- Covers a belt drive on the right flank of a robot's forearm against spatter and dust.
- Datum: wrist centre; X toward the tool, Z up. The flank is flat, 80 mm right of centre.
- Flank outline: 54 mm radius round the datum; top edge an arc of 560 mm radius, highest at X −262, Z 104; rear end at X −359 with 9 mm corners; hollow underside, at Z 19 near X −340.
- M4 threads at (X, Z): (−342, 97.5), (−160, 89), (−35, 54), (−62, −24.5), (−190, 3.5), (−349, 25.5).
- Pulleys at (0, 0) and (−294, 60) stand 21 mm out of the flank.
- The forearm enters narrow windows: stay within 40 mm of the flank, with no screw heads standing out.
- It must seal. 400 a year, without dies.

The outline is all curves, and the cover scrapes along steel frames. Folded sheet can't follow it and a die is ruled out, so it is sand-cast in A356 and machined on its rim.

Height matters most, as it adds to the forearm's width. The pulleys stand out 21 mm. With 3 mm of air and a 4 mm wall, the cover is 28 mm high, well inside the limit. Its outer edge is rounded 7 mm so that it slides off a frame instead of catching, and the sides lean 2° for the mould.

The rim follows the flank's outline and is bedded in liquid gasket, which fills small gaps that a 4 mm wall would leave between six screws. The screws sit in flutes that open to the nearest side, with their heads bearing 8 mm above the rim. They stay below the outer face and can be reached straight from the side.

CAD program (FreeCAD, mm):

```python
"""Right side cover."""

import math
import FreeCAD as App
import Part
from FreeCAD import Vector

Y = Vector(0, 1, 0)

CLEAR = {4: 4.5}
DRAFT = math.tan(math.radians(1.5))
COVER_ANGLE = 2
STOCK = 3  # on the machined faces of castings
FORK_OUT = 80
COVER_H = 28
NOSE_R = 54
FORK = [(0, 0, NOSE_R), (-14, 65.5, -12), (-262, -456, 560), (-343, 94, 9), (-350, 29, 9), (-340, -481, -500), (-64, -70.5, -40)]
COVER_WALL, COVER_SEAT, COVER_EDGE, FLUTE = 4, 8, 7, 9
SINK = (8, 1)  # counterbore above the start: diameter, height

FORK_SCREWS = [(-342, 97.5), (-160, 89), (-35, 54), (-62, -24.5), (-190, 3.5), (-349, 25.5)]


def polar(r, angle):
    return Vector(r * math.cos(math.radians(angle)), 0, r * math.sin(math.radians(angle)))


def spans(outline, y, inset=0):
    """For each circle of an outline: where its arc starts, its middle, and where it ends."""
    normals = []
    for (u, v, r), (p, q, s) in zip(outline, outline[1:] + outline[:1]):
        normals.append(math.degrees(math.atan2(q - v, p - u) - math.acos(round((r - s) / math.hypot(p - u, q - v), 12))))
    arcs = []
    for (u, v, r), a, b in zip(outline, normals[-1:] + normals[:-1], normals):
        swing = (b - a) % 360 if r > 0 else -((a - b) % 360)
        arcs.append([Vector(u, y, v) + polar(r - inset, a + swing * share) for share in (0, 0.5, 1)])
    return arcs


def section(outline, y, inset=0):
    arcs = spans(outline, y, inset)
    edges = []
    for arc, following in zip(arcs, arcs[1:] + arcs[:1]):
        edges.append(Part.Arc(*arc).toShape())
        edges.append(Part.LineSegment(arc[2], following[0]).toShape())
    return Part.Wire(edges)


def taper(outline, levels):
    """Lofts an outline through levels (height, inset)."""
    return Part.makeLoft([section(outline, *level) for level in levels], True, True)


COVER_DRAFT = math.tan(math.radians(COVER_ANGLE))


def dome(wall):
    height = COVER_H - wall
    top = -FORK_OUT - height
    shape = taper(FORK, [(-FORK_OUT, wall), (top, wall + COVER_DRAFT * height)])
    rim = [e for e in shape.Edges if all(abs(v.Y - top) < 1e-3 for v in e.Vertexes)]
    return shape.makeFillet(COVER_EDGE - wall, rim)


def cut_flutes(shape, start, wall):
    """A flute runs from each screw out through the nearest side."""
    edge = section(FORK, 0)
    flutes = []
    for u, v in FORK_SCREWS:
        screw = Vector(u, 0, v)
        nearest = edge.distToShape(Part.Vertex(screw))[1][0][0]
        mouth = screw + (nearest - screw).normalize() * 12
        flutes.append(taper([(screw.x, screw.z, FLUTE / 2 + wall), (mouth.x, mouth.z, FLUTE / 2 + wall)],
                            [(-FORK_OUT - start, 0), (-FORK_OUT - COVER_H, -DRAFT * COVER_H)]))
    return shape.cut(flutes).removeSplitter()


def cover_body():
    return cut_flutes(dome(0), COVER_SEAT + 1, 0)


def cover_room():
    return cut_flutes(dome(COVER_WALL), -STOCK, COVER_WALL - 0.5)


def drill(shape):
    tools = []
    for u, v in FORK_SCREWS:
        seat = Vector(u, -FORK_OUT - COVER_SEAT, v)
        tools.append(Part.makeCylinder(CLEAR[4] / 2, COVER_SEAT, seat, Y))
        tools.append(Part.makeCylinder(SINK[0] / 2, SINK[1], seat, -Y))
    return shape.cut(tools)


result = drill(cover_body().cut(cover_room())).removeSplitter()
Part.show(result)
```
